- The lower half of a clamp that guides a cable conduit along a robot arm. A separate cap closes it from above.
- Datum: the mounting pad's face. The smallest pad is 42 mm along the conduit and 108 across.
- Pad threads: two M8, 80 apart, on a line square to the conduit and centred under it.
- Conduit: 55 mm outside, its axis 55 above the pad.
- Cap: meets this half at the height of the conduit's axis. Two long M8 screws pass through both.
- Load: up to 200 N sideways as the arm moves. The conduit need not be gripped lengthwise.
- Indoors, some oil mist. 10 a year.

Ten a year do not pay for a mould, and the load is small, so I print it in PA12 powder. The nylon resists oil and is kind to the conduit.

It is a block 104 mm wide, 36 along the conduit and 55 high, which stays within the smallest pad. A half-round saddle of 55.2 mm holds the conduit with 0.2 mm of play, so it is guided without being crushed.

The screw holes are 9 mm. They leave about 8 mm of wall toward the saddle and 7.5 toward the outside. Under the conduit there are 27 mm of solid nylon. Spread over the saddle's 36 × 55 mm, 200 N is only 0.1 MPa.

The model, in OpenSCAD:

```openscad
// Conduit clamp.

$fn = 96;
eps = 0.01;

CONDUIT_D = 55;
CONDUIT_H = 55;
CLAMP_W = 36;
CLAMP_L = 104;
CLAMP_SCREW_D = 9;  // M8 clearance
CLAMP_SCREWS = [[0, -40], [0, 40]];

module profile() {
    difference() {
        translate([-CLAMP_L / 2, 0])
            square([CLAMP_L, CONDUIT_H]);
        translate([0, CONDUIT_H])
            circle(d = CONDUIT_D + 0.2);
    }
}

difference() {
    rotate([90, 0, 90])
        linear_extrude(CLAMP_W, center = true)
            profile();

    // clamp screws
    for (spot = CLAMP_SCREWS)
        translate([spot[0], spot[1], -eps])
            cylinder(d = CLAMP_SCREW_D, h = CONDUIT_H + 2 * eps);
}
```
